Rear housing of a 230 V, 32 A rail-mounted energy meter; 200,000 a year. x from the middle, y from the rail's middle, z from the back, in mm.

- Rail: 34.7 to 35.3 wide, lips 1 thick, front face at z = 5. A 50 N tug forward is shared by both lips.
- Lower lip: held by a sprung slider 9 wide, its catch 12 wide, with flanges 17 × 2.6, travel 3 along y. Two pawls reach 1.1 beyond the flanges and hook under the housing's lower end; its spring pushes 14 N on a fixed point at y = -34.
- Front cover: 36 × 79 outline, meeting at z = 30. Its two end loops are 11 wide and 1.15 thick and reach back to z = 17, with eyes 4.9 wide, starting at z = 20.8.
- Two current bars 9 × 2 at x = ±10.5, underside z = 19, tongues 5.6 wide, shoulders at y = ±24.7; 90 N pull along y.
- Four wire clamps 10.2 × 9.5 at (±10.5, ±31.25), moving along z, underside at z = 10.5 when lowest, with a flap at the outer end reaching 3.2 further back; 1.2 N m each.
- Wires up to 6.7 across enter at both ends.
- Circuit board 31.5 × 49.5, underside z = 28.5.

This housing is also the terminal block: it touches warm copper and separates the poles. I mould it in PBT-GF30 V0, which stays stiff when warm.

- **Rail side:** a 35.5 recess, two 10 mm wide hooks reaching 1.6 behind the upper lip, and a T-slot with a post for the slider's spring.
- **Clamps:** pockets of about 11 × 10.4 below their lead-ins take the screw torque on their walls. Ribs stop the open clamps at z = 10.5. An air space separates the poles' pockets.
- **Bars:** slots in 1 mm partitions end at z = 19. The bars' shoulders meet the partitions, which take the wire pull.
- **Entries:** 7 mm square, tapering to 6.8, so the insulation goes in too.
- **Cover:** a lip 5 high laps inside it and lengthens the path through the seam. A 0.9 barb at each end catches a loop.

Most walls have 0.5° of draft. Hooks, entries and slot each open toward a mould slide.

CAD program (build123d, mm):

```python
"""Base."""

from math import radians, tan
from build123d import *

SIDES = (-1, 1)
DRAFT = 0.5
SLOPE = tan(radians(DRAFT))
PLAY, FIT = 0.2, 0.15  # a side, where pieces slide and where they are only located
RIB, LEAD_IN = 1.0, 0.3
WIDTH = 36
HEIGHT = 79
SEAM = 30
CORNER_R, EDGE_R, BACK_R, COVE_R = 1.0, 0.8, 0.5, 0.4
BASE_WALL = 2
SKIRT, END_SKIRT, LIP_H = 0.9, 1.15, 5  # the lapped seam gives 6.9 of creepage
RIM = SEAM + LIP_H
SNAP_W, SNAP_L, SNAP_Z = 11, 13, 21  # loops of the cover, top and bottom
BARB_W, BARB_H, BARB_L = 4.5, 0.9, 2.5
RECESS_W, RECESS_D, RECESS_LEAD = 35.5, 5, 3  # the rail is 35 over its lips
RAIL_SLOT, RAIL_GRIP = 1.2, 1.6  # room for the rail's lip, and reach behind it
HOOK_X, HOOK_W, HOOK_T = 10, 10, 2.2
FLOOR = RECESS_D + BASE_WALL
LATCH_W = 9
LATCH_TRAVEL = 3
LATCH_OUT = 5
LATCH_END = -HEIGHT / 2 - LATCH_OUT
CATCH_W = 12
CATCH_L = 8
CATCH_REACH = 2.5
LAND = 0.5
CATCH_Y = CATCH_REACH - RECESS_W / 2
GUIDE_Y = CATCH_Y - CATCH_L - LATCH_TRAVEL
FLANGE_W, FLANGE_T, GUIDE_WALL = 17, 2.6, 3
UNDERSIDE = (SEAM - RECESS_D) * SLOPE - HEIGHT / 2
PAWL_BARB = 1.1
RAKE = tan(radians(20))  # draws the loaded pawls into their notches
SPRING_D = 3.4
SPRING_L = 14
SPRING_Y = -20
POST_W = 1.6
POST_L = 3
POLE_X, POLE_Y = 10.5, 32
BAR_Z = 19
TONGUE_W = 5.6
CAGE_T = 2
CAGE_W = 10.2
CAGE_L = 9.5
CAGE_IN = 0.75  # from the screw's axis, out of a finger's reach
CAGE_Y = POLE_Y - CAGE_IN
CAGES = [(sx * POLE_X, sy * CAGE_Y) for sy in (1, -1) for sx in SIDES]
CLAMP_GAP = 6.5
CAGE_Z = BAR_Z - CLAMP_GAP - CAGE_T
POCKET_W, POCKET_L = CAGE_W + 0.8, CAGE_L + 0.9  # at the rim
PARTITION_Y = CAGE_Y - POCKET_L / 2 - RIB / 2
ROOM_H = 2 * PARTITION_Y - RIB
ENTRY_W, ENTRY_H, ENTRY_Z, ENTRY_TAPER = 7, 7, 17, 1.5  # sleeves a clamped wire's insulation, to 6.7 across
BOND = 0.1
PLATE_Z = 63
PANEL_T = 1.2  # the cover's front wall
PANEL_Z = PLATE_Z - PANEL_T
FILM = 0.1
LCD_T = 2.8
STACK_GAP = 0.5  # the cover shuts over the highest stack of boards
LCD_Z = PANEL_Z - STACK_GAP - BOND - LCD_T
LIGHT_T = 3
BOARD_T = 1.6
CONTROL_FACE = LCD_Z - LIGHT_T - 2 * FILM
CONTROL_Z = CONTROL_FACE - BOARD_T
REST_X = 4.4
REST_W = 1.5
REST_L = 3.5
PIN_TAIL = 3
SOCKET_H = 8.5
STACK_H = 15
POWER_Z = CONTROL_Z - STACK_H - SOCKET_H - BOARD_T
DOWN = (Align.CENTER, Align.CENTER, Align.MAX)


def drafted(w, h, z0, z1, places=((0, 0),), r=0, mode=Mode.ADD, end_r=0):
    """Pads or pockets of w x h at z0 that narrow by the draft toward z1."""
    with BuildPart() as pad:
        with BuildSketch():
            Rectangle(w, h)
        extrude(amount=abs(z1 - z0), taper=DRAFT)
        if r:
            fillet(pad.edges().group_by(Axis.Z)[1], r)
        if end_r:
            fillet(pad.edges().group_by(Axis.Z)[-1], end_r)
    with Locations(*[Location((x, y, z0), (0 if z1 > z0 else 180, 0, 0)) for x, y in places]):
        add(pad.part, mode=mode)


def corners(x, y):
    return [(sx * x, sy * y) for sx in SIDES for sy in SIDES]


def wire_entries(side):
    """Two funnels through the top or bottom wall."""
    with BuildPart() as entries:
        with BuildSketch(), GridLocations(2 * POLE_X, 0, 2, 1):
            RectangleRounded(ENTRY_W, ENTRY_H, CORNER_R)
        extrude(amount=HEIGHT / 2 - CAGE_Y - CAGE_L / 2, taper=ENTRY_TAPER)
    return Location((0, side * HEIGHT / 2, ENTRY_Z), (90 * side, 0, 0)) * entries.part


def flange_slot():
    """The wide part of the latch's T-slot, drafted toward the underside."""
    with BuildPart() as slot:
        for y in (RECESS_W / 2, -LATCH_END):
            play = 2 * (PLAY + (y - RECESS_W / 2) * SLOPE)
            with BuildSketch(Plane.XZ.offset(y)), Locations((0, RECESS_D - PLAY - FLANGE_T / 2)):
                Rectangle(FLANGE_W + play, FLANGE_T + play)
        loft()
    return slot.part


back_w, back_h = WIDTH - 2 * SEAM * SLOPE, HEIGHT - 2 * SEAM * SLOPE
hollow_w, hollow_end = back_w - 2 * BASE_WALL, back_h / 2 - BASE_WALL
edge, notch = RECESS_W / 2, PAWL_BARB + 2 * PLAY
with BuildPart() as base:
    drafted(WIDTH, HEIGHT, SEAM, 0, r=EDGE_R, end_r=BACK_R)
    drafted(WIDTH - 2 * (SKIRT + FIT), HEIGHT - 2 * (END_SKIRT + FIT), SEAM, RIM, r=COVE_R)
    # rail recess, with a lead-in at its lower edge
    with BuildSketch(Plane.YZ):
        Polygon((edge + RECESS_D * SLOPE, 0), (edge, RECESS_D), (-edge, RECESS_D), (-edge, RECESS_LEAD), (-edge - RECESS_LEAD, 0), align=None)
    extrude(amount=WIDTH, both=True, mode=Mode.SUBTRACT)
    # both feet are cored from the back
    with BuildSketch() as hollows:
        Rectangle(hollow_w, 2 * hollow_end)
        for w, y0, y1 in ((WIDTH, -edge - BASE_WALL, edge + BASE_WALL), (FLANGE_W + 2 * (PLAY + GUIDE_WALL), -hollow_end, 0)):
            with Locations((0, (y0 + y1) / 2)):
                Rectangle(w, y1 - y0, mode=Mode.SUBTRACT)
        fillet(hollows.vertices(), COVE_R)
    extrude(amount=RECESS_D, taper=DRAFT, mode=Mode.SUBTRACT)
    # fixed hooks
    with BuildSketch(*[Plane.YZ.offset(s * HOOK_X) for s in SIDES]):
        with Locations((edge, RECESS_D - RAIL_SLOT)):
            Polygon((RIB, 0), (-RAIL_GRIP, 0), (-RAIL_GRIP, -RIB), (0, -HOOK_T), (RIB, -HOOK_T), align=None)
    extrude(amount=HOOK_W / 2, both=True)
    # T-slot for the latch, room for its catch, a post for its spring and notches for its pawls
    add(flange_slot(), mode=Mode.SUBTRACT)
    drafted(LATCH_W + 3 * PLAY, HEIGHT / 2, 0, RECESS_D, [(0, GUIDE_Y)], mode=Mode.SUBTRACT)
    drafted(CATCH_W + 3 * PLAY, -GUIDE_Y, 0, RECESS_D, [(0, GUIDE_Y / 2)], mode=Mode.SUBTRACT)
    drafted(POST_W, POST_L, RECESS_D + PLAY, RECESS_D - SPRING_D, [(0, SPRING_Y - SPRING_L - POST_L / 2)])
    with BuildSketch(Plane.XY.offset(RECESS_D + 2 * PLAY)):
        with Locations((FLANGE_W / 2, UNDERSIDE)):
            Polygon((0, 0), (0, -LAND), (notch, -LAND), (notch, notch * RAKE), align=None)
        mirror(about=Plane.YZ)
    extrude(amount=FLANGE_T + 6 * PLAY, dir=(0, 0, -1), mode=Mode.SUBTRACT)
    # room for the bars and the power board; pockets for the cages, with lead-ins, and an air space between the poles
    drafted(WIDTH - 2 * BASE_WALL, ROOM_H, RIM, FLOOR, r=CORNER_R, mode=Mode.SUBTRACT, end_r=BACK_R)
    drafted(POCKET_W, POCKET_L, RIM, FLOOR, CAGES, BACK_R, Mode.SUBTRACT, COVE_R)
    drafted(2 * (POLE_X - RIB) - POCKET_W, POCKET_L, RIM, FLOOR, [(0, s * CAGE_Y) for s in SIDES], EDGE_R, Mode.SUBTRACT, BACK_R)
    with BuildSketch(Plane.XY.offset(RIM)), Locations(*CAGES):
        RectangleRounded(POCKET_W + 2 * LEAD_IN, POCKET_L + 2 * LEAD_IN, CORNER_R)
    extrude(amount=-2 * RIB, taper=10, mode=Mode.SUBTRACT)
    drafted(TONGUE_W + 4 * PLAY, 3 * RIB, RIM, BAR_Z, corners(POLE_X, PARTITION_Y), mode=Mode.SUBTRACT)
    # a wall between the live and the neutral leads, ribs that stop the open cages, and ribs under the power board
    drafted(RIB + 2 * FIT, 2 * PARTITION_Y, FLOOR, POWER_Z - PIN_TAIL)
    drafted(RIB, REST_L, FLOOR, CAGE_Z, corners(POLE_X, PARTITION_Y + REST_L / 2))
    drafted(REST_W, REST_L, FLOOR, POWER_Z, corners(REST_X, PARTITION_Y - REST_L / 2))
    # wire entries; between them a recess and a barb for the cover's loop
    add([wire_entries(s) for s in SIDES], mode=Mode.SUBTRACT)
    with Locations(*[(0, s * HEIGHT / 2, SEAM) for s in SIDES]):
        Box(SNAP_W + 2 * PLAY, 2 * (END_SKIRT + FIT), SNAP_L + 2 * PLAY, align=DOWN, mode=Mode.SUBTRACT)
    with BuildSketch(Plane.YZ):
        with Locations((HEIGHT / 2 - END_SKIRT - FIT, SNAP_Z)):
            Polygon((0, 0), (BARB_H, 0), (BARB_H, LAND), (0, BARB_L), align=None)
        mirror(about=Plane.YZ)
    extrude(amount=BARB_W / 2, both=True)

result = base.part
```
